This upright wall runs lengthwise in the chassis of a 280 kg indoor robot, and carries a sprung drive wheel on its outer face, 188 mm from the robot's middle. Taking lengths from the wheel's axle and heights from the ground, it meets a floor plate at 40, cross walls 262 ahead and behind, and a top plate at 248, whose M5 screws stand 75 and 225 either way, 184 from the robot's middle; two pins with 20 mm stubs sit in it, 220 ahead at height 62 and 110 ahead at height 76, and the wheel's gearbox, 80 across and centred at height 90, passes through it and moves 10 up and down. The wheel presses with up to 650 N and brakes with 330 N, 82 mm outside that face, and 120 walls a year are needed.

The wall has to hold two pins square and let a moving gearbox through. It is S235 plate, cut by laser and welded into the chassis. At 8 mm thick it takes the M5 threads in its top edge with 1.5 mm of steel on each side.

The arch is 112 wide, open at the bottom, and rises to 146. That leaves 16 mm round the gearbox at rest and 6 above it at the top of its travel.

The 20 mm pin holes are reamed in a jig after welding, because the heat moves the plate. The wheel's 650 N and the 330 N of braking, together 730 N, make 60 N m at 82 mm. Over a strip 60 wide, less the 20 mm hole, that is 60,000/(40 x 8²/6) = 141 MPa, against a yield of 235. A rear window of 120 x 100 takes off 0.73 kg.

CAD program (FreeCAD, mm):

```python
"""Side wall. Drawn at x = 0; the arch clears the gearbox."""

import FreeCAD as App
import Part
from FreeCAD import Vector

PLATE = 8
FLOOR_Z = 40
TOP_Z = 248
BULKHEAD_Y = 262
WHEEL_D = 180
AXLE_Z = WHEEL_D / 2
SWING_PIVOT = (-220, -28)
SWING_STOP = (SWING_PIVOT[0] / 2, SWING_PIVOT[1] / 2)
GEARBOX_D = 80
PITCH = {2: 0.4, 3: 0.5, 4: 0.7, 5: 0.8, 6: 1, 8: 1.25, 10: 1.5}


def oblong(y0, y1, z0, z1):
    """A block as thick as the plate."""
    return Part.makeBox(PLATE, y1 - y0, z1 - z0, Vector(0, y0, z0))


def edges_across(block):
    """The edges that run through the thickness of the plate."""
    return [e for e in block.Edges if abs(e.CenterOfMass.x - PLATE / 2) < 1e-6 and abs(e.Length - PLATE) < 1e-6
            and abs(e.Vertexes[0].X - e.Vertexes[1].X) > PLATE / 2]


def tap(at, d, depth):
    """Tapped holes. A blind one is drilled three pitches deeper."""
    down = Vector(0, 0, -1)
    thread = Part.makeCylinder(d / 2, depth, at, down)
    core = Part.makeCylinder((d - PITCH[d]) / 2, depth + 3 * PITCH[d], at, down)
    return thread.fuse(core)


WALL_SCREWS = (-225, -75, 75, 225)

arch = GEARBOX_D / 2 + 16
wall = oblong(-BULKHEAD_Y, BULKHEAD_Y, FLOOR_Z, TOP_Z)

opening = oblong(-arch, arch, 0, AXLE_Z + arch)
opening = opening.makeFillet(40, [e for e in edges_across(opening) if e.CenterOfMass.z > AXLE_Z])
wall = wall.cut(opening)

window = oblong(100, 220, 100, 200)
wall = wall.cut(window.makeFillet(20, edges_across(window)))

for y, z in (SWING_PIVOT, SWING_STOP):
    wall = wall.cut(Part.makeCylinder(20 / 2, PLATE, Vector(0, y, AXLE_Z + z), Vector(1, 0, 0)))

for y in WALL_SCREWS:
    wall = wall.cut(tap(Vector(PLATE / 2, y, TOP_Z), 5, 8))

result = wall.removeSplitter()
Part.show(result)
```
